Two belt drives in a laboratory robot each need a small carrier for their idler that also sets the belt's tension; that makes 1000 a year. With the idler's axle as datum and x toward the motor, the carrier is held on a flat face by M3 screws at x 19 and 32, must shift 2 mm either way along x, and puts the idler's seat 5 mm above that face. The idler turns on a sleeve clamped by an M3 screw, its flanges are 13 mm across, and the two strands at 40 N each pull it with 80 N; in one drive the carrier lies in a channel 16.2 mm wide that ends at x 47.

The seat height fixes the thickness at 5 mm, and that is also ten turns for the axle's M3 thread. A flat piece of 6061-T6 plate, laser-cut and tapped, needs no milling.

It is 16 mm wide, so the channel keeps it straight with 0.1 mm on each side while the belt is tensioned. Its length runs from x −6 to 40. Shifted fully toward the motor it ends near x 42, still clear of the channel's end.

Two slots of 7.6 x 3.6 mm give an M3 screw 4.6 mm of travel, slightly more than asked. Two slots rather than one keep the plate from turning under the belt's pull, and 5.4 mm of metal stays between them.

The plate is held by friction. At 1 kN a screw and a coefficient of 0.15, two screws hold 300 N against 80 N.

The model, in build123d:

```python
"""Idler plate. The idler's axle stands on the origin; two slots let it tension the belt."""

import math
from build123d import *

IDLER_PLATE_T, IDLER_PLATE_W, IDLER_PLATE_ENDS, IDLER_SLOTS, IDLER_SLOT_W, IDLER_TRAVEL = 5, 16, (-6, 40), (19, 32), 3.6, 4
CUT = Mode.SUBTRACT
WAY = {"x": Vector(1, 0, 0), "y": Vector(0, 1, 0), "z": Vector(0, 0, 1)}


def across(axis, at):
    return {"x": Plane.YZ.offset(at), "y": Plane.XZ.offset(-at), "z": Plane.XY.offset(at)}[axis]


def rounds(axis, spots, d, start, end, mode=Mode.ADD):
    with BuildSketch(across(axis, start)) as sketch:
        with Locations(*spots):
            Circle(d / 2)
    extrude(sketch.sketch, amount=abs(end - start), dir=WAY[axis] * math.copysign(1, end - start), mode=mode)


def holes(axis, spots, d, start, end):
    rounds(axis, spots, d, start, end, CUT)


def windows(axis, spots, size, radius, start, end, mode=CUT):
    """Rectangles with round corners; a slot if the radius is half the width."""
    with BuildSketch(across(axis, start)) as sketch:
        with Locations(*spots):
            if 2 * radius >= min(size):
                SlotOverall(max(size), min(size), rotation=0 if size[0] > size[1] else 90)
            else:
                RectangleRounded(*size, radius)
    extrude(sketch.sketch, amount=abs(end - start), dir=WAY[axis] * math.copysign(1, end - start), mode=mode)


with BuildPart() as plate:
    start, end = IDLER_PLATE_ENDS
    windows("z", [((start + end) / 2, 0)], (end - start, IDLER_PLATE_W), 2, -IDLER_PLATE_T, 0, Mode.ADD)
    holes("z", [(0, 0)], 3, -IDLER_PLATE_T, 0)
    windows("z", [(s, 0) for s in IDLER_SLOTS], (IDLER_SLOT_W + IDLER_TRAVEL, IDLER_SLOT_W), 2, -IDLER_PLATE_T, 0)

result = plate.part
```
